An oil-filled robot gearbox needs its first intermediate shaft: it takes torque from a keyed wheel and passes it to a larger wheel. Positions in mm from the back of the outer ring at the input end.

- Two taper roller bearings 20 × 47 × 15.25, backs of the outer rings at 0 and 121; a 0.5 shim lies inside the far one.
- Driving wheel: bore 24, from 18 to 42, shrunk on from the input end, with a key 8 × 7 × 20 centred at 30.
- Driven wheel: 96 teeth, module 2, 20°, profile shift −0.3, from 76 to 100, at a centre distance of 111.
- Peak torque 108 N m, both ways, at up to 840 rpm.
- Quantity: 1,200 a year.

A centre distance of 111 mm with 96 teeth of module 2 leaves 15 teeth for the pinion. Their root circle is 26.2 mm, so a separate pinion on a 20 mm shaft would have 3 mm of wall and no room for a key. The teeth are therefore hobbed into the shaft itself.

Fifteen teeth would be undercut at 20°. A shift of +0.3 avoids that and balances the wheel's −0.3. The pinion is 28 mm wide against the wheel's 24, so the full face meshes despite small errors along the shaft.

Beside the teeth the shaft is 26 mm, just under the root, and the hob runs out freely. From there it steps down to 24 for the wheel and 20 for the bearing, so each part goes on up to its shoulder. For the input bearing the 24 mm land alone would be too low: less its chamfer, it ends in a face of 23 mm, where this bearing needs 26 and the rounded corner of its bore already takes up 22 or more. The land can't be higher, as the wheel has to pass over it. So a steel ring 24.1 × 28 and 2.75 long fills the gap between bearing and wheel, and hands the bearing's thrust to the wheel's hub, which stands against the 26 mm shoulder. The land ends 0.5 short of the bearing, so that only the ring bears; the far shim takes up the scatter in length. The ring is a piece of its own, asked of the gearbox's designer, and goes on after the wheel. Beside the keyway 20 mm remain, where 108 N m gives 16 × 108,000/(π × 20³) = 69 N/mm² of shear.

16MnCr5 is turned, hobbed and case-hardened for the teeth; the seats are ground afterwards.

CAD program (FreeCAD, mm):

```python
"""First shaft, along Z from its input end. The back of the input bearing's outer ring, the brief's 0, lies at z = 12."""

import math
import FreeCAD as App
import Part
from FreeCAD import Vector

TIGHT = 0.02
SHRUNK = 0.05
SHIM = 0.5  # as drawn; the shim is chosen at assembly, to preload the two taper roller bearings
RING_PROUD = 0.5  # the input bearing's shoulder is a separate ring, 24.1 x 28 x 2.75, against the wheel's hub; it stands so far out past the wheel's land

# Involute spur teeth from z0 to z1, the first one on +X
module, count, shift = 2, 15, 0.3
z0, z1 = 86, 114
pressure = math.radians(20)
backlash = 0.06
pitch_d = module * count
tip_d = pitch_d + 2 * module * (1 + shift)

NEAR_SEAT, FAR_SEAT = 12, 133  # floors of the pinion shafts' bearing seats
BEARING_WIDTH = 15.25  # 30204


def polar(r, angle):
    return r * math.cos(angle), r * math.sin(angle)


def revolved(section):
    # Drawn on the -X side, so that the seam falls in a tooth gap
    points = [Vector(-r, 0, z) for r, z in section]
    face = Part.Face(Part.makePolygon(points + points[:1]))
    return face.revolve(Vector(0, 0, 0), Vector(0, 0, 1), 360)


def keyway(width, length, deep, shaft_d, middle):
    """The keyway, P9, in a shaft along Z, on its +X side."""
    r = (width - TIGHT) / 2
    floor, top = shaft_d / 2 - deep, shaft_d / 2 + 0.1
    low, high = middle - (length - width) / 2, middle + (length - width) / 2
    a, b = Vector(floor, r, low), Vector(floor, r, high)
    c, d = Vector(floor, -r, high), Vector(floor, -r, low)
    outline = Part.Wire([
        Part.LineSegment(a, b).toShape(),
        Part.Arc(b, Vector(floor, 0, high + r), c).toShape(),
        Part.LineSegment(c, d).toShape(),
        Part.Arc(d, Vector(floor, 0, low - r), a).toShape(),
    ])
    return Part.Face(outline).extrude(Vector(top - floor, 0, 0))


def involute(angle):
    return math.tan(angle) - angle


def half_gap(r, thinner):
    """Half the angle, in radians, between two teeth at radius r; thinner comes off each tooth at the pitch circle."""
    base = pitch_d / 2 * math.cos(pressure)
    return math.pi / 2 / count + thinner / pitch_d - involute(pressure) + involute(math.acos(min(1, base / r)))


def hob():
    """The gaps between the teeth."""
    tip = tip_d / 2
    root, thinner = tip - 2.25 * module, backlash - 2 * shift * module * math.tan(pressure)
    low = pitch_d / 2 * math.cos(pressure)
    radii = [low + (tip + 0.1 - low) * k / 4 for k in range(5)]
    corner = module * (math.pi / 4 - 1.25 * math.tan(pressure)) + backlash / 2

    def half_angle(r):
        """Below the involute, the hob's corner leaves a fillet."""
        flank = half_gap(r, thinner)
        if r >= low:
            return flank
        return min(flank, math.acos(root / r) + 2 * (corner - math.sqrt(r**2 - root**2)) / pitch_d)

    def at(r, side):
        return Vector(*polar(r, math.pi / count + side * half_angle(r)), z0)

    beyond = Vector(*polar(tip + module, math.pi / count), z0)

    def side_edges(side):
        """One side of the gap, from its root outward."""
        return [
            Part.Arc(at(root, side), at((root + low) / 2, side), at(low, side)).toShape(),
            Part.Arc(*[at(r, side) for r in radii[0:3]]).toShape(),
            Part.Arc(*[at(r, side) for r in radii[2:5]]).toShape(),
            Part.LineSegment(at(radii[-1], side), beyond).toShape(),
        ]

    floor = Part.LineSegment(at(root, 1), at(root, -1)).toShape()
    outline = Part.Wire(side_edges(1)[::-1] + [floor] + side_edges(-1))
    gap = Part.Face(outline).extrude(Vector(0, 0, z1 - z0))
    return [gap.rotated(Vector(0, 0, 0), Vector(0, 0, 1), 360 * k / count) for k in range(count)]


lead = 0.5  # lead-in chamfer
start, end = NEAR_SEAT + 1, FAR_SEAT - 1
near_shoulder = NEAR_SEAT + BEARING_WIDTH + RING_PROUD
far_shoulder = FAR_SEAT - BEARING_WIDTH - SHIM
bearing_r = (20 + TIGHT) / 2
wheel_r = (24 + SHRUNK) / 2
land_r = 26 / 2
tip_r = tip_d / 2

section = [
    (0, start),
    (bearing_r - lead, start),
    (bearing_r, start + lead),
    (bearing_r, near_shoulder),
    (wheel_r - lead, near_shoulder),
    (wheel_r, near_shoulder + lead),
    (wheel_r, 54),
    (land_r, 54),
    (land_r, z0),
    (tip_r - lead, z0),
    (tip_r, z0 + lead),
    (tip_r, z1 - lead),
    (tip_r - lead, z1),
    (land_r, z1),
    (land_r, far_shoulder - lead),
    (land_r - lead, far_shoulder),
    (bearing_r, far_shoulder),
    (bearing_r, end - lead),
    (bearing_r - lead, end),
    (0, end),
]

piece = revolved(section)
piece = piece.cut(keyway(8, 20, 4, 24, 42))
piece = piece.cut(hob())

result = piece
Part.show(result)
```
